A spray nozzle for rinsing wafers needs an insert that sets the flow spinning, so that the jet opens to a cone.

- The nozzle's bore is 6.2 mm wide and 13 mm deep. Its inlet is 6.5 mm wide and narrows toward the seat.
- The bore ends on a flat step with a 3.4 mm opening in its middle. From there a cone leads to a 1.8 mm orifice.
- The orifice, 2.5 mm² in area, must set the flow of 1.5 l/min. Give every passage in the insert at least twice that area in total.
- The insert goes in from the inlet and must stay put without flow. Supply pressure is 2.8 bar at most.
- It meets deionised water, or nitrogen at 70 °C, and nothing may corrode or come loose.
- We use 3,000 a year.

The water must pass the insert and reach the orifice's cone off-centre. I carry it along the rim and turn it inward at the step.

The insert is 6.3 mm across, 0.1 mm over the bore, and so holds by its own press. Its last 0.8 mm tapers to 5.8 mm to start it. At 2.8 bar the water adds up to 0.28 x 30 = 8.4 N toward the step.

Four notches, 1.3 mm wide, run the full 4 mm length of the rim. In the outlet half they go on as slots, 2 mm deep, into a 3.4 mm chamber. Each slot's middle lies 0.85 mm beside the axis, which makes the water spin. The nozzle's step roofs the slots.

The notches pass about 4 x 1.6 = 6.4 mm² and the slots 4 x 1.3 x 2 = 10.4 mm², both over twice the orifice.

It is moulded in PVDF, which suits pure water and warm gas. Chamber and slots all open toward the outlet face, so one mould half forms them and draws off straight.

The model, in OpenSCAD:

```openscad
// Swirl core. The flow passes the notches in its rim and enters the chamber on a tangent, which opens the jet to a cone.

$fn = 96;
eps = 0.01;

SWIRL_D = 6.2;
SWIRL_LONG = 4;
SWIRL_ROOM = 3.4;
SWIRL_SLOT = 1.3;
SWIRL_SLOTS = 4;

tight = SWIRL_D + 0.1;
flanks = [SWIRL_ROOM / 2 - 0.2 - SWIRL_SLOT, SWIRL_ROOM / 2 - 0.2];

// Revolves corners [diameter, z] about z.
module turned(profile) {
    rotate_extrude()
        polygon([for (c = profile) [c[0] / 2, c[1]]]);
}

// Slots beside the axis, from start outwards and from floor up through the top.
module slots(start, floor) {
    for (i = [0 : SWIRL_SLOTS - 1])
        rotate([0, 0, i * 360 / SWIRL_SLOTS])
            translate([start, flanks[0], floor])
                cube([SWIRL_D - start, flanks[1] - flanks[0], SWIRL_LONG - floor + eps]);
}

difference() {
    turned([[0, 0], [tight, 0], [tight, SWIRL_LONG - 0.8], [SWIRL_D - 0.4, SWIRL_LONG], [0, SWIRL_LONG]]);
    translate([0, 0, SWIRL_LONG / 2])
        cylinder(d = SWIRL_ROOM, h = SWIRL_LONG / 2 + eps);
    slots(SWIRL_ROOM / 2, -eps);
    slots(0, SWIRL_LONG / 2);
}
```
